- Folding propeller blade; two on a rotor that turns clockwise seen from above.
- Datum: the pivot, 7.5 mm from the shaft.
- Pivot: a shoulder screw of 2.97 mm, between two plates 3.1 mm apart. A 0.2 mm washer and a spring washer that needs 0.4 mm share that gap.
- A spacer 4.2 mm across stands on the shaft's axis between the plates. The blade must fold 140° to either side of straight out.
- The next rotor's shaft is 220 mm away, and its blades are as long.
- Duty: 3 N of lift a blade at 10,700 rpm; hover at 7,500 rpm.
- Outdoors, with knocks from folding and landing.
- 480 a year, all alike in weight and shape.

Equal blades with a true aerofoil, 480 a year, justify a small mould. PA6-GF30 is stiff and survives knocks.

The tip lies 97 mm from the pivot, so the rotor sweeps 210 mm and passes its neighbour with 10 mm to spare. The chord is widest, 21.5 mm, at 27 mm out, and the pitch falls toward a raked, upturned tip. The trailing edge is 0.5 mm thick.

The root decides the strength. The washers leave 2.5 mm for the eye's thickness. At 140° the spacer comes within 2.72 mm of the blade's middle line, so the neck is 5.2 mm wide. Its flanks run out of the eye in 10 mm arcs, without a corner.

At full speed the 2.6 g blade pulls with about 157 N. Beside the 3.2 mm hole, 11 mm² remain: 14 MPa on average. The hole's edge sees several times that, so a spin test must prove it.

CAD program (FreeCAD, mm):

```python
"""Clockwise blade."""

import math
import FreeCAD as App
import Part
from FreeCAD import Vector

PIVOT_D = 3
EYE_R = 3.8
EYE_T = 2.5
EYE_BACK = 4.8  # the eye is longer toward the shaft, where it bears on its screw
NECK_HALF, NECK_BLEND_R = 2.6, 10  # the neck's flanks run out of the eye without a corner, and clear the spacer when folded
NECK_END, NECK_RISE = 11, 25  # up to here the neck is as thick as the eye, then it blends into the aerofoil at this angle
BLADE_ROWS = (  # x, y of the trailing and the leading edge, rise, pitch slope, camber, thickness, thickness of the trailing edge
    (-5, -5, 6.4, 0, 0, 0, 4.4, 4), (2, -4.8, 6, 0, 0, 0, 4.2, 3.8), (7, -4.2, 4.6, 0, 0.03, 0, 3.2, 2.6),  # eye and neck are trimmed from these
    (12, -5.2, 5.1, 0, 0.16, -0.003, 2.3, 1), (17, -7.7, 8.5, 0, 0.28, -0.005, 1.8, 0.5),
    (22, -10, 10.7, 0.1, 0.35, -0.007, 1.8, 0.5), (27, -10.8, 10.7, 0.2, 0.35, -0.007, 1.7, 0.5), (32, -10.6, 10.3, 0.3, 0.33, -0.007, 1.7, 0.5), (42, -10.1, 9.4, 0.5, 0.3, -0.006, 1.5, 0.5),
    (52, -9.6, 8.6, 0.7, 0.26, -0.005, 1.4, 0.5), (62, -9, 7.7, 1, 0.23, -0.004, 1.3, 0.5), (72, -8.5, 6.9, 1.3, 0.2, -0.003, 1.3, 0.5), (82, -8, 6.1, 1.6, 0.17, -0.002, 1.2, 0.5),
    (87, -7.7, 5, 1.9, 0.16, -0.002, 1.1, 0.5), (92, -8.3, -1, 2.7, 0.15, -0.001, 1, 0.5), (94.5, -8.9, -4.2, 3.3, 0.14, 0, 1, 0.5), (97, -9.6, -7.4, 3.9, 0.14, 0, 0.9, 0.5))
AIRFOIL = ((0, 0), (0.02, 0.39), (0.1, 0.78), (0.3, 1), (0.55, 0.9), (0.8, 0.62), (1, 0))  # share of the chord from the nose, share of the thickness; the trailing edge is as thin as the mould fills


def polar(r, angle):
    return r * math.cos(math.radians(angle)), r * math.sin(math.radians(angle))


def mean_line(row, y):
    """Height of the blade's mean surface at one row."""
    rise, slope, camber = row[3:6]
    return rise + slope * y + camber * y * y


def airfoil(row, side):
    """Points of one section's back (1) or belly (-1), from the nose to the trailing edge."""
    x, trail, nose, *_, thickness, edge = row
    shares = [(nose + (trail - nose) * along, full * thickness + (1 - full) * edge * (along > 0.3)) for along, full in AIRFOIL]
    return [Vector(x, y, mean_line(row, y) + side * t / 2) for y, t in shares]


def root_plan(length):
    """Eye and neck from above; beyond the neck it clears the blade."""
    flank_y = NECK_HALF + NECK_BLEND_R
    flank = Vector(math.sqrt((EYE_R + NECK_BLEND_R) ** 2 - flank_y ** 2), flank_y, 0)  # centre of the flank's arc, which touches the eye
    angle = math.degrees(math.atan2(flank.y, flank.x))
    back_x = EYE_R - EYE_BACK
    touch = Vector(*polar(EYE_R, angle), 0)
    neck_end = flank + Vector(NECK_BLEND_R, 0, 0)

    back = Part.Arc(Vector(back_x, -EYE_R, 0), Vector(-EYE_BACK, 0, 0), Vector(back_x, EYE_R, 0)).toShape()
    side = Part.LineSegment(Vector(back_x, EYE_R, 0), Vector(0, EYE_R, 0)).toShape()
    eye = Part.Arc(Vector(0, EYE_R, 0), Vector(*polar(EYE_R, (90 + angle) / 2), 0), touch).toShape()
    neck = Part.Arc(touch, Vector(flank.x, NECK_HALF, 0), neck_end).toShape()
    top = Part.LineSegment(neck_end, Vector(length, flank_y, 0)).toShape()
    end = Part.LineSegment(Vector(length, flank_y, 0), Vector(length, 0, 0)).toShape()
    half = [side, eye, neck, top, end]
    other = [e.mirror(Vector(0, 0, 0), Vector(0, 1, 0)) for e in reversed(half)]
    return Part.Face(Part.Wire([back, *half, *other]))


def root_side(length):
    """Eye and neck from the side: flat where they pass between the plates."""
    run, rise = polar(length, NECK_RISE)
    blend_x = NECK_END - NECK_BLEND_R * math.tan(math.radians(NECK_RISE / 2))

    def blend(angle):
        a = math.radians(angle)
        return Vector(blend_x + NECK_BLEND_R * math.sin(a), 0, EYE_T / 2 + NECK_BLEND_R * (1 - math.cos(a)))

    start = Vector(-EYE_BACK - 1, 0, EYE_T / 2)
    end = Vector(NECK_END + run, 0, EYE_T / 2 + rise)
    upper = [
        Part.LineSegment(Vector(start.x, 0, 0), start).toShape(),
        Part.LineSegment(start, blend(0)).toShape(),
        Part.Arc(blend(0), blend(NECK_RISE / 2), blend(NECK_RISE)).toShape(),
        Part.LineSegment(blend(NECK_RISE), end).toShape(),
        Part.LineSegment(end, Vector(end.x, 0, 0)).toShape(),
    ]
    lower = [e.mirror(Vector(0, 0, 0), Vector(0, 0, 1)) for e in reversed(upper)]
    return Part.Face(Part.Wire(upper + lower))


def blade():
    length = BLADE_ROWS[-1][0] + 1
    steps = [math.sqrt(along) for along, _ in AIRFOIL]  # close round the nose, which keeps it round
    parameters = [1 - s for s in steps[:0:-1]] + [1 + s for s in steps]
    sections = []
    for row in BLADE_ROWS:
        back, belly = airfoil(row, 1), airfoil(row, -1)
        curve = Part.BSplineCurve()
        curve.interpolate(Points=back[:0:-1] + belly, Parameters=parameters)
        trailing = Part.LineSegment(belly[-1], back[-1])
        sections.append(Part.Wire([curve.toShape(), trailing.toShape()]))
    part = Part.makeLoft(sections, True, False, False, 8)
    plan = root_plan(length).translated(Vector(0, 0, -length)).extrude(Vector(0, 0, 2 * length))
    side = root_side(length).translated(Vector(0, -length, 0)).extrude(Vector(0, 2 * length, 0))
    part = part.common(plan).common(side)
    return part.cut(Part.makeCylinder((PIVOT_D + 0.2) / 2, 4, Vector(0, 0, -2)))


result = blade().mirror(Vector(0, 0, 0), Vector(0, 1, 0))
Part.show(result)
```
